A motor driver chip on a small robot car gives off about 2 W in steady driving and needs cooling without a fan. Take the board's top and the back face of the chip's upright metal tab as datums. The tab is 20 mm wide, with a hole for an M3 screw on its centre line 17.6 mm up. The board has two 2.2 mm plated holes, 17.5 mm apart and 2.2 mm behind the tab's face, for bought 2 mm knurled solder pins that should carry the part. Behind the tab, board screw heads leave 31 mm of width. A deck lies 25.4 mm above the board; its opening is 27 mm wide and runs from 3 mm ahead of the tab's face to 17 mm behind. The controller board covers this opening, 4 mm above the deck's top. We build 4,000 cars a year.

The air can only rise from the board through the opening above, so the fins stand upright. That makes the part a constant section: an extruded 6063 profile, sawn to 23.5 mm, which stays 1.9 mm under the deck.

The section is 23 mm wide and 14 deep, inside the opening all round. Its base is 4.4 mm thick, enough for an M3 thread through it and for two 1.9 mm pin holes with 1.25 mm of wall. The pins press in 5 mm deep. Six fins of 1.5 mm stand behind the base. The middle gap is 4 mm, where the tapped hole for the chip's screw comes out; the others are 2.5 mm.

The perimeter is about 170 mm, so the surface is 170 x 23.5 = 40 cm². At 10 W/m²K that sheds 0.04 W per degree, and 2 W warms it by about 50 K. The narrow gaps may make this worse, and so may the controller board, under which the warm air must turn aside, so it needs a test with that board in place. Black anodising helps it to radiate.

The part in OpenSCAD (millimetres):

```openscad
// Heat sink.

$fn = 96;

M3 = 3;
SINK_W = 23;
SINK_D = 14;
SINK_H = 23.5;
SINK_BASE = 4.4;
FIN_T = 1.5;
FINS = [2.75, 6.75, 10.75];
SINK_PIN_IN = 5;
SINK_PIN_SEAT = 1.9;
SINK_PIN_PITCH = 17.5;
SINK_PIN_DEPTH = SINK_PIN_IN + 0.5;
DRILL_POINT = 0.3;
SINK_PINS = [for (s = [-1, 1]) [s * SINK_PIN_PITCH / 2, SINK_BASE / 2]];
BRIDGE_HOLE_Z = 17.6;
eps = 0.01;

module sink_section() {
    translate([-SINK_W / 2, 0])
        square([SINK_W, SINK_BASE]);
    for (x = FINS, s = [-1, 1])
        translate([s * x - FIN_T / 2, 0])
            square([FIN_T, SINK_D]);
}

// A blind hole with a drill point, going up from z = 0.
module pin_hole() {
    rotate_extrude()
        polygon([
            [0, -eps],
            [SINK_PIN_SEAT / 2, -eps],
            [SINK_PIN_SEAT / 2, SINK_PIN_DEPTH],
            [0, SINK_PIN_DEPTH + DRILL_POINT * SINK_PIN_SEAT]
        ]);
}

difference() {
    linear_extrude(SINK_H)
        sink_section();

    translate([0, -eps, BRIDGE_HOLE_Z])
        rotate([-90, 0, 0])
            cylinder(d = M3, h = SINK_BASE + 2 * eps);

    for (p = SINK_PINS)
        translate(p)
            pin_hole();
}
```
